Each arm of our robot is a square steel tube inside a hollow plastic sleeve. The sleeve's end wall has a round hole much larger than the tube, and your part fills that gap, centres the sleeve and hides the hole. There is one at each shoulder and wrist, so we need 800 a year.

From the tube's axis: the tube is 20 mm square with 3 mm corner radii, and the hole is 35 mm in diameter in a 3 mm nylon wall. Both joints are bonded, with a glue line of 0.15.

At one shoulder two sensor leads, 3 mm in diameter and side by side, run along one flat of the tube and must get through. They are in place before your part goes on, with plugs that don't fit through the gap.

The load is small: the sleeve's weight and an occasional knock of about 50 N. Guests may see the edge of it.

The gap between a round hole and a square tube is a flat shape, so I have it routed from 6 mm ABS sheet; a 5 mm cutter passes through the slit and into the 3 mm corners. A laser would melt and discolour the edge of ABS this thick, and the fumes contain hydrogen cyanide. Twice the wall's thickness gives the adhesive more length on the tube and keeps the sleeve from tilting.

The outside is 34.7 mm and the square opening 20.3 mm, which leaves the 0.15 mm glue line on both. The opening repeats the tube's 3 mm corner radius. At these corners the ring is thinnest, with 4.2 mm of material; over the flats it has 7.2 mm. A knock of 50 N is little for that.

The leads are already in place and their plugs won't pass, so a closed hole is no use. A slit 7 mm wide runs from the outside to the square opening: the bush goes over the tube with the 6 mm pair of leads lying in the slit. Its four corners in plan are rounded to 1 mm to spare the sheaths as the leads go in. The slit's rims on the two faces, where the leads bend, come off the router sharp, and are broken by 0.3 mm with a scraper.

The model, in FreeCAD:

```python
"""Sleeve bush. Fills the end wall of a sleeve round the square tube; the sensors' leads lie in its slit"""

import FreeCAD as App
import Part
from FreeCAD import Vector

BOND = 0.15  # glue line
SLEEVE_HOLE = 35
SLEEVE_BUSH_T, SLEEVE_SLIT = 6, 7  # bushes carry the sleeves at shoulder and wrist
ARM_TUBE = 20
TUBE_R = 3


def upright_edges(shape):
    """Edges along z over the full thickness"""
    return [e for e in shape.Edges if abs(e.CenterOfMass.z - SLEEVE_BUSH_T / 2) < 1e-3]


ring = Part.makeCylinder(SLEEVE_HOLE / 2 - BOND, SLEEVE_BUSH_T)

side = ARM_TUBE + 2 * BOND
tube = Part.makeBox(side, side, SLEEVE_BUSH_T, Vector(-side / 2, -side / 2, 0))
tube = tube.makeFillet(TUBE_R, upright_edges(tube))

slit = Part.makeBox(SLEEVE_HOLE, SLEEVE_SLIT, SLEEVE_BUSH_T, Vector(-SLEEVE_HOLE, -SLEEVE_SLIT / 2, 0))

bush = ring.cut(tube).cut(slit).removeSplitter()
slit_edges = [
    e for e in upright_edges(bush)
    if e.CenterOfMass.x < 0 and abs(e.CenterOfMass.y) < SLEEVE_SLIT / 2 + 1
]
bush = bush.makeFillet(1, slit_edges)

result = bush
Part.show(result)
```
